At the back of a delivery cart's steel chassis, a crossmember closes the frame and carries two short uprights that support the cabinet's rear.

- It fits between two fore-and-aft box tubes, 20 wide and 40 high, whose inner faces are 270 mm apart.
- The uprights are 30 × 30 mm aluminium profiles with an M8 thread in their lower ends. They stand on the member's top, 97 mm to each side of the centreline.
- They must come off again with a hand tool from below.
- When someone lifts the loaded cart by its handle, one upright pulls up with as much as 750 N.
- Dry indoor use with wet wiping; 20 a year.

Box tube 30 × 40 × 2 in S235 matches the side tubes' height and is as wide as each 30 mm upright, though its rounded edges leave 24 mm of that flat as a footing. It is sawn to 270 mm and welded in between.

Each M8 bolt goes in from below. Clamping across the whole tube would squeeze its thin walls together, so the lower wall has a 15 mm hole that lets the bolt's 14 mm head through, and the upper wall a 9 mm one. The head then bears inside the upper wall, directly under the upright, and a key reaches it through the large hole.

The tube as a whole is most stressed at these holes, 38 mm from its ends. There 750 N gives about 24 Nm, and the drilled section has some 1,840 mm³, so the stress is 13 MPa. The weakest spot is the upper wall itself, which the bolt's head bends between the side walls. In a long plate held along both edges and loaded in the middle, the stress is about the load over the thickness squared: 750 / 2², or some 190 MPa. S235 yields at 235 MPa, so the wall holds, with only a fifth in hand. The open holes also vent the tube during welding. It is coated with the chassis.

The model, in CadQuery:

```python
"""Rear tube. The uprights' bolts pass its lower wall and bear inside the upper one."""

import cadquery as cq

TUBE_H = 40
TUBE_WALL = 2
TUBE_R = 3
REAR_W = 30
SIDE_W = 20
RAIL_Y = 145
UPRIGHT_Y = 97
CLEARANCE = {3: 3.4, 4: 4.5, 5: 5.5, 6: 6.6, 8: 9}
SIDES = (-1, 1)


def drill(places, d, depth):
    """Holes that go up from the given places on the tube's underside."""
    return cq.Workplane("XY", origin=(0, 0, -TUBE_H / 2)).pushPoints(places).circle(d / 2).extrude(depth)


def box_tube(w, h, start, end):
    """Box tube along x."""
    length = end - start
    outer = cq.Workplane("XY").box(length, w, h).edges("|X").fillet(TUBE_R)
    inner = (
        cq.Workplane("XY")
        .box(length, w - 2 * TUBE_WALL, h - 2 * TUBE_WALL)
        .edges("|X")
        .fillet(TUBE_R - TUBE_WALL)
    )
    return outer.cut(inner).translate(((start + end) / 2, 0, 0))


REAR_HALF = RAIL_Y - SIDE_W / 2
KEY_WAY = {6: 12, 8: 15}
REAR_HOLES = [(s * UPRIGHT_Y, 0) for s in SIDES]

tube = (
    box_tube(REAR_W, TUBE_H, -REAR_HALF, REAR_HALF)
    .cut(drill(REAR_HOLES, CLEARANCE[8], TUBE_H))
    .cut(drill(REAR_HOLES, KEY_WAY[8], TUBE_WALL))
)

result = tube
```
